- Closes the back of a slider's belt case against fingers and dust.
- Datum: screw axis, x toward the motor, heights from the case's rim; mm.
- The rim runs from x -25.5 to 89.5 and z -24.5 to 24.5.
- Four mounting pads rise 1.5 above the rim. They fill |z| above 17, between x -25.5 and -13.5 and between x 13.5 and 23.5. The corners that the cover runs round have a 3 mm radius. The belt's room reaches right up to the pads' flanks. A flat machine bracket bolts onto them, so cover and screws must stay below it.
- Pulleys turn 1.5 below the rim at up to 4,500 rpm.
- M3 threads in the case at (-21.3, 0), (85.3, 0), (32, 20.3) and (32, -20.3). Each has a mouth chamfered to 4. The screws are countersunk (ISO 7046), with 5.5 heads up to 1.65 high.
- It comes off whenever the belt is changed. 6,000 a year.

Only 1.5 mm lies between the rim and the bracket, and 1.5 mm between the rim and the pulleys. That calls for a flat sheet with nothing formed inward. It is 1 mm stainless steel 304, pierced, coined and blanked, and needs no paint that repeated removal would chip.

At 1 mm the sheet stays 0.5 mm below the pads. The countersinks are 5.6 mm across. From there a head's 90° cone narrows to 3 mm over 1.3 mm, so a head 1.65 mm high stands 0.35 mm above the sheet, and at least 0.15 mm still separates it from the bracket. An M3 head is deeper than the sheet. Its underside goes through a 4.2 mm hole into the chamfered mouth of the thread.

The outline lies 0.1 mm inside the rim and 0.3 mm clear of each pad. Its inner corners at the pads have a 3 mm radius.

The bare sheet would keep out fingers but not dust. Along the pads it has no rim under it, so the 0.3 mm gap would open straight into the belt's room. Strips of self-adhesive foam, 3 mm wide and 1 mm thick, therefore go on its inner face along those edges. They are die-cut to follow the 3 mm corners, which straight tape can't turn. Foam on the rim would lift the cover toward the bracket, so their square ends stop 0.9 mm short of the case's 2 mm wall, at x -22.6 and |z| 21.6. The room's corners there have a 1.8 mm radius, which brings the rim under the sheet's edge within 0.1 mm of the foam. The strips reach 0.8 mm past the edge, so they are squeezed 0.5 mm against the case's wall, and they stay 0.5 mm short of the pulleys' depth.

CAD program (FreeCAD, mm):

```python
"""Belt cover, lying on the rim at z = 0 with its outside up; y here is the brief's z, reversed."""

import FreeCAD as App
import Part
from FreeCAD import Vector

MOTOR_X = 64
CASE_END = 25.5
CASE_HALF = 24.5
CASE_R = 2.5
CASE_WALL = 2
LID_T = 1
FOOT_IN = 13.5
FOOT_OUT = 23.5
FOOT_Z = 17
LID_SCREWS = [(-21.3, 0), (MOTOR_X + 21.3, 0), (MOTOR_X / 2, -20.3), (MOTOR_X / 2, 20.3)]
LID_SINK = 5.6
LID_HOLE = 4.2
ABOVE = Vector(0, 0, 1)


def outline(corners):
    """Face with square corners (x, y, radius), rounded where the radius is not 0."""
    points = [Vector(x, y, 0) for x, y, radius in corners]
    arcs, ends = [], []
    for i, (x, y, radius) in enumerate(corners):
        p = points[i]
        back = (points[i - 1] - p).normalize()
        ahead = (points[(i + 1) % len(points)] - p).normalize()
        start, end = p + back * radius, p + ahead * radius
        ends.append((start, end))
        if radius:
            middle = p + (back + ahead) * (radius * (1 - 0.5 ** 0.5))
            arcs.append(Part.Arc(start, middle, end).toShape())
        else:
            arcs.append(None)
    edges = []
    for i, arc in enumerate(arcs):
        if arc:
            edges.append(arc)
        edges.append(Part.LineSegment(ends[i][1], ends[(i + 1) % len(ends)][0]).toShape())
    return Part.Face(Part.Wire(edges))


def over_and_under(half):
    return [*half, *[(x, -z, r) for x, z, r in half[::-1]]]


LID_EDGE, LID_GAP = 0.1, 0.3
LID_OUTLINE = over_and_under([(LID_EDGE - CASE_END, FOOT_Z - LID_GAP, 1), (LID_GAP - FOOT_IN, FOOT_Z - LID_GAP, 3), (LID_GAP - FOOT_IN, CASE_HALF - LID_EDGE, 0.6), (FOOT_IN - LID_GAP, CASE_HALF - LID_EDGE, 0.6),
                              (FOOT_IN - LID_GAP, FOOT_Z - LID_GAP, 3), (FOOT_OUT + LID_GAP, FOOT_Z - LID_GAP, 3), (FOOT_OUT + LID_GAP, CASE_HALF - LID_EDGE, 0.6), (MOTOR_X + CASE_END - LID_EDGE, CASE_HALF - LID_EDGE, CASE_R)])

# Die-cut foam under the edges along the pads; its square ends stop short of the wall, clear of the rim's rounded corners
FOAM_W, FOAM_T, FOAM_PAST, FOAM_SHORT = 3, 1, 0.8, 0.9
FOAM_SQUEEZE = FOAM_PAST - LID_GAP
FOAM_LEFT, FOAM_TOP = CASE_WALL + FOAM_SHORT - CASE_END, CASE_HALF - CASE_WALL - FOAM_SHORT


def pad_lines(d):
    """Lines round the left and the right pad, d away from their flanks."""
    r = 3 + d
    return [[(FOAM_LEFT, FOOT_Z - d, 0), (d - FOOT_IN, FOOT_Z - d, r), (d - FOOT_IN, FOAM_TOP, 0)],
            [(FOOT_IN - d, FOAM_TOP, 0), (FOOT_IN - d, FOOT_Z - d, r), (FOOT_OUT + d, FOOT_Z - d, r), (FOOT_OUT + d, FOAM_TOP, 0)]]


FOAM = [near + far[::-1] for near, far in zip(pad_lines(FOAM_W - FOAM_SQUEEZE), pad_lines(-FOAM_SQUEEZE))]

cover = outline(LID_OUTLINE).extrude(ABOVE * LID_T)
sink_depth = (LID_SINK - LID_HOLE) / 2  # 90 degree countersink
for x, y in LID_SCREWS:
    cover = cover.cut(Part.makeCylinder(LID_HOLE / 2, LID_T, Vector(x, y, 0)))
    cover = cover.cut(Part.makeCone(LID_HOLE / 2, LID_SINK / 2, sink_depth, Vector(x, y, LID_T - sink_depth)))

strips = []
for strip in FOAM:  # stuck to the sheet, and drawn uncompressed in one piece with it
    for side in (-1, 1):
        strips.append(outline([(x, side * y, r) for x, y, r in strip]).extrude(ABOVE * -FOAM_T))
cover = cover.multiFuse(strips).removeSplitter()

result = cover
Part.show(result)
```
